A driven press roller sits at the right of a hollow arm, and its chain runs inside. We need the part that closes the arm's lower left side and holds the shaft's outer bearing.
- Datum: roller axis (z = 0, up the arm) and the arm's flat left face.
- Arm: 50 wide, its lower end rounded R25 about the axis. On its centre line are M4 threads at z = 40 and 85, and 4 mm dowels at z = 28 and 73 that stand out 5.
- Bearing 6801: 12 × 21 × 5, inner ring 14.9 across. It starts level with the arm's left face and must not move outwards.
- Load: 628 N on the roller, 22 from the main bearing. This bearing is 30.5 beyond it, so it takes 628 × 22 / 30.5 = 453 N across the shaft.
- A motor plate covers the arm from z = 105.5 upwards. To tension the chain, it slides up to 2 mm further up.
- Lint must stay off the chain.
- Quantity: 300 yearly.

A cover that also carries 453 N has to sit exactly in line with the main bearing. I laser-cut it from 6.35 mm 6061-T6 and then machine bearing seat and dowel holes in one set-up, so that their distances hold. It is painted white.

The thickness follows from the bearing. The seat is 5 mm deep, and the remaining 1.35 mm forms a lip that keeps the outer ring from moving outwards. The lip's bore is 17 mm, so it stays clear of the 14.9 mm inner ring. The seat is bored to 20.99 mm for a press fit.

Two M4 screws clamp the lid, but their 4.5 mm holes would let it shift by 0.25 mm. So two 4 mm dowels in 4.02 mm holes locate it. Even if one took everything, it would press on the aluminium with 453 / (4 × 5) = 23 MPa.

The outline follows the arm, 50 mm wide with a round lower end, and stops at z = 104, 1.5 mm below the motor plate. Left open, this gap would let lint through to the chain: it leads into the hollow arm, and grows to 3.5 mm when the plate is slid up. So a strip of aluminium tape, 62 × 12 mm, is stuck over the gap once the chain is tight and folded 6 mm round both side edges. Even over 3.5 mm, it has 4 mm to stick to on the lid and on the plate. It has to come off before the chain is tightened again, and a new strip goes on afterwards.

The part in build123d (millimetres):

```python
"""Roller arm lid."""

import math
from build123d import *

X = Vector(1, 0, 0)
Y = Vector(0, 1, 0)
CUT = Mode.SUBTRACT


def facing(at, way, turn=0):
    """A place whose z points along way, turned about it."""
    way = Vector(way)
    across = Y if abs(way.X) > 0.9 else X
    return Location(Plane(at, x_dir=across - way * way.dot(across), z_dir=way)) * Rot(0, 0, turn)


QUARTER = 6.35
SEAT_6801 = 20.99
TIGHT = 0.02  # of a pin in its reamed hole
CASE_R = 25
LID_SCREWS = (40, 85)
LID_DOWELS = (28, 73)
LID_TOP = 104  # aluminium tape, 62 x 12, covers the gap to the motor plate


def span(size):
    return size if isinstance(size, tuple) else (-size / 2, size / 2)


def rods(d, places, way, length, mode=Mode.ADD):
    with Locations(*(facing(at, way) for at in places)):
        Cylinder(d / 2, length, align=(Align.CENTER, Align.CENTER, Align.MIN), mode=mode)


def holes(d, places, way, depth):
    rods(d, places, way, depth, CUT)


def outline(*points):
    """A face through corners (u, v) or (u, v, radius)."""
    corners, path = [Vector(p[0], p[1]) for p in points], []
    for k, (corner, point) in enumerate(zip(corners, points)):
        if len(point) < 3 or not point[2]:
            path.append([corner])
            continue
        back, on = (corners[k - 1] - corner).normalized(), (corners[(k + 1) % len(corners)] - corner).normalized()
        half = math.acos(back.dot(on)) / 2
        leg = point[2] / math.tan(half)
        path.append([corner + back * leg, corner + (back + on).normalized() * point[2] * (1 / math.sin(half) - 1), corner + on * leg])
    edges = []
    for here, there in zip(path, path[1:] + path[:1]):
        if len(here) == 3:
            edges.append(Edge.make_three_point_arc(*here))
        if (there[0] - here[-1]).length > 1e-6:
            edges.append(Edge.make_line(here[-1], there[0]))
    return Face(Wire(edges))


def prism(face, axis, size, mode=Mode.ADD, at=Location()):
    """Extrudes a face along X (u, v are y, z), Y (x, z) or Z (x, y)."""
    start, end = span(size)
    plane = Plane.YZ if axis is X else Plane.XZ if axis is Y else Plane.XY
    extrude(face.moved(at * Pos(axis * start) * Location(plane)), amount=end - start, dir=way_of(at, axis), mode=mode)


def way_of(place, way):
    return (place * Pos(way)).position - place.position


with BuildPart() as piece:
    prism(outline((-CASE_R, -CASE_R, CASE_R), (CASE_R, -CASE_R, CASE_R), (CASE_R, LID_TOP), (-CASE_R, LID_TOP)), X, (-QUARTER, 0))
    holes(SEAT_6801, [(0, 0, 0)], -X, 5)  # housing seat 6801
    holes(17, [(0, 0, 0)], -X, QUARTER)
    holes(4.5, [(0, 0, z) for z in LID_SCREWS], -X, QUARTER)
    holes(4 + TIGHT, [(0, 0, z) for z in LID_DOWELS], -X, QUARTER)

result = piece.part
```
